- Job: carries a detachable side float along a fixed T-rail on a rescue craft's flank, and holds the plunger that locks it.
- Datum: u outward from the rail's root, v up from its middle.
- Rail: base 20 wide to u = 3, neck 12 wide to u = 8, head 20 wide to u = 16. A 4.4 mm lock hole enters the head's lower edge at u = 12, at mid-length. A stop pin meets the track's front end 125 mm ahead of that.
- Float: a flat seat facing down at v = 14, free out to u = 57. M5 inserts at u = 27 (four, 70 apart) and u = 45 (three, 70 apart). Their spacing scatters by 1 %.
- Plunger: M8 × 1, body 15 long, 4 mm pin that reaches 4 mm past it.
- Load: 400 N down at u = 96, level with the track's front end.
- Salt water and sand; slides by hand.
- 200 a year.

The section is the same from end to end, so this is a 250 mm length of 6063-T6 extrusion. Hard anodising guards it against sand and salt.

The slot follows the rail with 0.3 mm play. The load makes about 400 × 0.084 = 34 N m round the rail's head. The upper lip and the lower back wall take it about 18 mm apart, with 1.9 kN. The back wall is the weakest place: at the top of the slot 1.9 kN × 20 mm = 38 N m meets 250 × 3.7 mm of metal, which makes 67 MPa. In the flange, at its inner screws, 400 × 0.069 = 28 N m meets 216 × 4 mm, which makes 48 MPa. If only half the length works, the back wall bears about 133 MPa, still under the yield of 170 MPa.

The flange reaches out to u = 52 and takes both rows of screws. Their holes are slots of 8.5 × 6 along the track. The outer inserts, 105 mm from the middle, can wander 1 mm, and an M5 screw has 1.7 mm each way.

Below the slot the section is 15.7 mm deep, enough for the plunger's whole body. Its pin then enters the rail by 3 mm.

The part in OpenSCAD (millimetres):

```openscad
// Wing track.

$fn = 96;

RAIL_SECTION = [[0, 10], [3, 10], [3, 6], [8, 6], [8, 10], [16, 10]];
RAIL_HEAD_U = 12;
TRACK_LENGTH = 250;
TRACK_TOP = 14;
TRACK_BOTTOM = -26;
TRACK_BACK = 20;
TRACK_FLANGE = 52;
TRACK_WALL = 4;
TRACK_PLAY = 0.3;
TRACK_ROWS = [[27, 4], [45, 3]];  // u and count of each row of screws
TRACK_PITCH = 70;
TRACK_SLOT = [8.5, 6];  // the screws lie in slots, because a wing's shrinkage scatters by 1 %
eps = 0.01;

function row_of(count, pitch) = [for (k = [0 : count - 1]) (k - (count - 1) / 2) * pitch];

WAYS = [1, -1, -1, 1];
TRACK_MOUTH = [for (i = [0 : 3]) RAIL_SECTION[i + 2] + TRACK_PLAY * [WAYS[i], 1]];
TRACK_PROFILE = concat(
    TRACK_MOUTH,
    [for (i = [3 : -1 : 0]) [TRACK_MOUTH[i][0], -TRACK_MOUTH[i][1]]],
    [
        [TRACK_MOUTH[0][0], TRACK_BOTTOM],
        [TRACK_BACK, TRACK_BOTTOM],
        [TRACK_BACK, TRACK_TOP - TRACK_WALL],
        [TRACK_FLANGE, TRACK_TOP - TRACK_WALL],
        [TRACK_FLANGE, TRACK_TOP],
        [TRACK_MOUTH[0][0], TRACK_TOP]
    ]
);

// A slot along y, centred on the origin
module slot(length, width) {
    hull()
        for (way = [-1, 1])
            translate([0, way * (length - width) / 2])
                circle(d = width);
}

// A flat-bottomed hole, from its place inward
module bore(d, depth) {
    translate([0, 0, -depth])
        cylinder(d = d, h = depth + eps);
}

module track() {
    difference() {
        linear_extrude(TRACK_LENGTH, center = true)
            polygon(TRACK_PROFILE);

        for (row = TRACK_ROWS, z = row_of(row[1], TRACK_PITCH))
            translate([row[0], TRACK_TOP + eps, z])
                rotate([90, 0, 0])
                    linear_extrude(TRACK_WALL + 2 * eps)
                        slot(TRACK_SLOT[0], TRACK_SLOT[1]);

        translate([RAIL_HEAD_U, TRACK_BOTTOM, 0])
            rotate([90, 0, 0])
                bore(8, 18);  // M8 x 1
    }
}

track();
```
